On a walker's roller wheel, an acetal roller carrier 31 mm thick is clamped between an aluminium web and an outer cap by five M4 screws on a 46 mm radius. Acetal creeps, so the screws would soon work loose. We need a part round each screw, in the carrier's 6.1 mm holes (8 mm wide for the last 7 mm under the cap), that takes the clamping force and passes the wheel's torque, 25 N m at most, between cap, carrier and web without play. The wheels run indoors on floors that are mopped. Forty a year.

A metal tube slightly longer than the carrier is thick lets the cap clamp on metal, and the acetal carries none of the preload. A bush of 31 mm would be only level with the carrier, and that is too short: warmed by 10 °C, the acetal outgrows the steel by 0.03 mm and would take part of the clamping, as would a carrier cut slightly thick. The bush is therefore 31.1 mm long, and the carrier's designer is asked to hold the carrier to 31 mm at most. The 0.1 mm covers a rise of over 25 °C, even with the bush squeezed 0.02 mm by its screw. Stainless 304 stays clean on wet floors and is turned from bar, drilled, parted off and faced to length; that length decides whether the cap sits on all five.

The outside is 6.18 mm, a press fit of 0.08 mm in the plastic, so the bush also drives the carrier as a dowel. The bore is 4.3 mm, close round the M4 screw. One outer edge has a 0.2 mm chamfer to start the press.

The torque puts 25 / 0.046 / 5 = 109 N on each screw's place. At a friction of 0.15 that asks for about 730 N of clamping. Tightened to 2 kN, the 11.7 mm² left at the chamfered end sees 171 MPa, under the 205 MPa yield of annealed 304. The screws should not be tightened to their own limit.

The part in build123d (millimetres):

```python
"""Cap bush."""

from build123d import *

CARRIER_W = 31  # at most
BUSH_D = 6.18
BUSH_BORE = 4.3
BUSH_PROUD = 0.1  # longer than the carrier, so that the cap clamps on metal only


def half_section(*points):
    """Half section of a turned piece, in XZ: (radius, z), or (radius, z, chamfer) at a broken edge."""
    with BuildSketch(Plane.XZ) as section:
        with BuildLine():
            Polyline(*[p[:2] for p in points], close=True)
        make_face()
        for p in points:
            if len(p) == 3:
                chamfer(section.vertices().sort_by_distance((p[0], p[1], 0))[0], p[2])
    return section.sketch


length = CARRIER_W + BUSH_PROUD

with BuildPart() as tube:
    revolve(half_section((BUSH_BORE / 2, 0), (BUSH_D / 2, 0), (BUSH_D / 2, length, 0.2), (BUSH_BORE / 2, length)), Axis.Z)

result = tube.part
```
